A robot arm of about 160 kg hangs from the lower end of a vertical steel ram. The part between them is needed 12 times a year. Datum: the ram's axis and the arm's mounting face.

1. Ram: tube 180 × 160, wall 8, with eight ribs that reach 60 mm out from its faces.
2. Arm foot: 18 mm thick, four M16 × 35 bolts from below on a 250 mm square, and two 10 mm dowels at x = 95, y = ±140.
3. A cable mast on the arm enters the ram as the arm is lifted. Its head is 148 × 56 with round ends, centred on the axis. A neck 42 wide reaches 65 mm from the axis along y.
4. Joint torques reach 1030 N m in tilt and 1225 N m about the axis.
5. The arm must hang square after all welding is done.

Welding pulls a plate out of flat, so this one starts thicker, is welded to the ram with its ribs, and is then faced to 20 mm. It is S235, laser-cut to 310 mm square with 28 mm corners.

The 20 mm suits the bolts: 35 long less the 18 mm foot leaves 17 mm in the M16 threads. The arm turns, so tilt is worst along the square's diagonal of 354 mm: it adds 1030 / 0.354 = 2.9 kN to a bolt and the weight 0.4 kN, little for an M16. The two dowel holes are reamed together with the arm's foot.

The opening is a cross, 160 × 70 and 70 × 140. It passes the mast's head with at least 5 mm to spare and lies wholly inside the tube's walls, so the weld has full plate under it. Four 6.6 mm holes in the cross's corners hold the plate while its M16 threads are cut, before it is welded. The tube then covers them, so for the facing the ram itself is clamped.

The part in build123d (millimetres):

```python
"""Ram flange."""

from functools import cache
from build123d import *

X = (1, 0, 0)
Y = (0, 1, 0)
Z = (0, 0, 1)
DOWN = (Align.CENTER, Align.CENTER, Align.MAX)
CENTRE = [(0, 0)]
CUT = Mode.SUBTRACT


def grid(xs, ys):
    return [(x, y) for x in xs for y in ys]


def corners(x, y):
    return grid((-x, x), (-y, y))


def seat(origin, z=Z, x=None):
    """The plane through origin that looks along z."""
    return Plane(origin, x_dir=x or (X if abs(z[0]) < 0.9 else Y), z_dir=z)


def level(z):
    return seat((0, 0, z))


EDGE_BREAK = 0.3  # on the cut edges of plates; most small ones are tumbled instead
GRIP = 0.03
RAM_BOTTOM = 1965
MOUNT_Z = 1945
RAM_FLANGE = 310
ARM_BOLTS = corners(125, 125)
ARM_DOWEL, ARM_DOWELS = (10, 40), grid((95,), (-140, 140))
RAM_JIG = corners(65, 55)  # holes that hold the flange on the mill's plate before it is welded
RAM_OPENINGS = ((160, 70, 20), (70, 140, 20))  # a cross in the flange, which the arm's harness mast passes
JIG_HOLE = 6.6


def holes(face, spots, d, depth):
    with Locations(face), Locations(*spots):
        Cylinder(d / 2, depth, align=DOWN, mode=CUT)


def windows(spots, w, h, r):
    with Locations(*spots):
        RectangleRounded(w, h, r, mode=CUT)


def break_edges(piece, axis=Axis.Z):
    """Chamfers the outline and the openings of a flat plate on both sides, or the sawn ends of a length that lies along axis."""
    chamfer(piece.faces().filter_by(axis).edges(), EDGE_BREAK)


@cache
def make_ram_flange():
    with BuildPart() as flange:
        with BuildSketch():
            RectangleRounded(RAM_FLANGE, RAM_FLANGE, 28)
            for opening in RAM_OPENINGS:
                windows(CENTRE, *opening)
        extrude(amount=RAM_BOTTOM - MOUNT_Z)
        break_edges(flange)
        holes(level(RAM_BOTTOM - MOUNT_Z), ARM_BOLTS, 16, RAM_BOTTOM - MOUNT_Z)
        holes(level(RAM_BOTTOM - MOUNT_Z), ARM_DOWELS, ARM_DOWEL[0] - GRIP, RAM_BOTTOM - MOUNT_Z)
        holes(level(RAM_BOTTOM - MOUNT_Z), RAM_JIG, JIG_HOLE, RAM_BOTTOM - MOUNT_Z)
    return flange.part


result = make_ram_flange()
```
